A lifting rod takes hoses and cables down its bore. They arrive through a flat energy chain, whose moving end must be held above the rod. 40 of these parts are needed a year.

Datum: the rod's axis at the top of its collar; x to the right, y backward.

- Collar: 98 mm across, four M5 threads on a 78 mm circle at 45°. A rubber seal, 58 mm across, stands 0.7 mm proud of it and must be pressed flush. The lines pass inside 50 mm.
- The energy chain's end, 81 mm wide and centred at y = -28, is screwed to a face at x = -99.5 that looks toward the rod. M5 screws: at 182 mm height, 22 mm either side of its middle; a line clamp's at 155 mm, 34.5 mm either side.
- The chain pulls with up to 60 N in any direction.
- At the top of the stroke the part meets the level of a fixed plate that begins at y = 26 and is cut out to 54 mm radius round the axis. The front cover is at y = -76.

One sheet can be lid and post at once. I cut it by laser from 4 mm S235, fold it once to a right angle and zinc it.

The foot lies on the collar. Its 50 mm hole lets the lines through, and the ring around it covers the rubber, so the four screws that hold the post also squeeze the seal flush.

The upright leg is 81 mm wide, like the chain's end, and 206 mm high. It spans y = -68.5 to 12.5, which clears the cover by 7.5 mm and the fixed plate by 13.5 mm. Its four M5 holes are tapped, so no nuts are needed behind it.

The worst pull is across the sheet. 60 N, 174 mm above the fold, on 81 x 4² / 6 = 216 mm³ give about 48 MPa. The leg's end moves by about 3 mm, half of it from the free part of the foot.

The model, in build123d:

```python
"""Carrier post. Holds the carrier's moving end over the rod. Its foot squeezes the line seal into the collar."""

import math
from build123d import *

COLLAR_D = 98
COLLAR_BORE = 50
COLLAR_PCD = 78
CARRIER_W, CARRIER_D, CARRIER_R, CARRIER_X, CARRIER_Y = 81, 35, 125, 168, -28  # a flat energy chain, its bend radius, and where its fixed leg stands
CARRIER_SHEET = 4
CARRIER_RISE = 170
END_L = 36
END_SCREWS = [(12, -22), (12, 22)]
LINE_CLAMP_AT = -15
LINE_CLAMP_SCREWS = 69
POST_X = CARRIER_X - 2 * CARRIER_R - CARRIER_D / 2
CLEAR = {4: 4.5, 5: 5.5, 6: 6.6, 8: 9, 10: 11, 12: 13, 16: 17.5}
UP = (0, 0, 1)
RIGHT = (1, 0, 0)
BACK = (0, 1, 0)
HANGS = (Align.CENTER, Align.CENTER, Align.MAX)


def polar(radius, degrees):
    return radius * math.cos(math.radians(degrees)), radius * math.sin(math.radians(degrees))


def circle_of(diameter, count, start=0):
    return [polar(diameter / 2, start + 360 * k / count) for k in range(count)]


def seat(point, up=UP, x=None):
    """The place at a point whose z axis is 'up'."""
    return Location(Plane(point, x_dir=x or (BACK if abs(up[0]) == 1 else RIGHT), z_dir=up))


def outline(points):
    """A face through corners (x, y). A third number rounds the corner, or chamfers it if negative."""
    spots, runs = [Vector(p[0], p[1]) for p in points], []
    for k, (corner, point) in enumerate(zip(spots, points)):
        size = point[2] if len(point) > 2 else 0
        a, b = (spots[k - 1] - corner).normalized(), (spots[(k + 1) % len(spots)] - corner).normalized()
        half = math.radians(a.get_angle(b)) / 2
        back = size / math.tan(half) if size > 0 else -size
        crown = corner + (a + b).normalized() * (size / math.sin(half) - size) if size > 0 else None
        runs.append((corner + a * back, crown, corner + b * back))
    edges = []
    for (start, crown, end), following in zip(runs, runs[1:] + runs[:1]):
        if crown is not None:
            edges.append(Edge.make_three_point_arc(start, crown, end))
        elif (end - start).length > 1e-6:
            edges.append(Edge.make_line(start, end))
        if (following[0] - end).length > 1e-6:
            edges.append(Edge.make_line(end, following[0]))
    face = Face(Wire(edges))
    return face if face.normal_at().Z > 0 else -face


def folded(points, thickness, radius):
    """The section of a bent sheet, from the corners of its middle line and the inside radius."""
    spots = [Vector(p) for p in points]
    ways = [(b - a).normalized() for a, b in zip(spots, spots[1:])]
    sides = {1: [], -1: []}
    for spot, before, after in zip(spots, ways[:1] + ways, ways + ways[-1:]):
        mitre, turn = Vector(UP).cross(before + after) / (1 + before.dot(after)), before.cross(after).Z
        for side, corners in sides.items():
            corner = spot + mitre * (side * thickness / 2)
            corners.append((corner.X, corner.Y, 0 if abs(turn) < 1e-9 else radius + thickness * (turn * side < 0)))
    return outline(sides[-1] + sides[1][::-1])


def pierce(spots, diameter):
    """Round holes in the open sketch."""
    with Locations(*spots):
        Circle(diameter / 2, mode=Mode.SUBTRACT)


def bore(places, diameter, depth):
    """Flat-bottomed or through holes in the open part, down from each place."""
    with Locations(*places):
        Cylinder(diameter / 2, depth, align=HANGS, mode=Mode.SUBTRACT)


def line_clamp_screws():
    return [(LINE_CLAMP_AT, side * LINE_CLAMP_SCREWS / 2) for side in (-1, 1)]


half, near, far = CARRIER_SHEET / 2, CARRIER_Y - CARRIER_W / 2, CARRIER_Y + CARRIER_W / 2
heel = POST_X + 30
with BuildPart() as post:
    extrude(Plane.XZ.offset(-far) * folded([(POST_X - half, CARRIER_RISE + END_L), (POST_X - half, half), (heel, half)], CARRIER_SHEET, CARRIER_SHEET), CARRIER_W)
    with BuildSketch():
        add(outline([(heel, near), (0, near), polar(COLLAR_D / 2 - 1, -45), (0, far), (heel, far)]))
        Circle(COLLAR_D / 2)
        pierce([(0, 0)], COLLAR_BORE)
        pierce(circle_of(COLLAR_PCD, 4, 45), CLEAR[5])
    extrude(amount=CARRIER_SHEET)
    bore([seat((POST_X, CARRIER_Y + y, CARRIER_RISE + h), RIGHT) for h, y in END_SCREWS + line_clamp_screws()], 5, CARRIER_SHEET)

result = post.part
```
